A sled is hauled along two rails by a 1 mm string. This piece joins the string to the sled and also stops it at the end of its run.

Datum: the deck's leading edge, at its underside, on the centreline. The deck is 8 mm thick, and the board below it is 39 mm down. At the end of the run a flat upright support must be met with its face 30 mm ahead of the deck. Its top is 8 mm above datum level. Brackets stand on it from 20 mm to either side of the centreline.

The string winds under an 8 mm shaft, whose axis is then 63 mm ahead of the deck and 40 mm above datum. It may not rub on the support.

The pull is 10 N, but someone cranking on against the stop can raise it to 180 N. One piece a year.

One straight bar under the deck can do both jobs. I saw it from 14 × 14 mm beech, 110 mm long, with 30 mm standing out in front as the stop.

The string's hole is 22 mm behind the nose. At the end of the run the string leaves it at about 32° and crosses the support's edge 22 × tan 32° = 14 mm up, some 5 mm clear. With the hole 8 mm behind the nose it would rub. The string goes down through the 2 mm hole and is knotted underneath.

Against the stop, the load runs from hole to nose: 180 × cos 32° / 14² = 0.8 MPa. Its upward part, 95 N, acts 8 mm ahead of the deck and pulls the first screw with up to 95 × 8 / 20 = 38 N. Two countersunk 3 × 20 mm screws, 50 and 89 mm from the nose, hold the bar. They bite 6 mm into the 8 mm deck.

CAD program (build123d, mm):

```python
"""Tow bar, drawn upside down: z = 0 lies against the deck's underside, and x = 0 is the nose, 30 mm ahead of the deck's edge."""

from build123d import *

STRING_HOLE_D = 2
BATTEN = 14
TOW_L = 110
TOW_HOLE_AT = 22
TOW_SCREWS = [50, 89]
BATTEN_SCREW = (3, 20, 2.1)
SCREW_PLAY = 0.2


def screw_seats(spots, top, screw):
    """Countersunk holes for wood screws in the open part."""
    with Locations(*((x, y, top) for x, y in spots)):
        CounterSinkHole((screw[0] + SCREW_PLAY) / 2, screw[0], counter_sink_angle=90)


with BuildPart() as bar:
    Box(TOW_L, BATTEN, BATTEN, align=(Align.MIN, Align.CENTER, Align.MIN))
    screw_seats([(at, 0) for at in TOW_SCREWS], BATTEN, BATTEN_SCREW)
    with Locations((TOW_HOLE_AT, 0, BATTEN)):
        Hole(STRING_HOLE_D / 2)

result = bar.part
```
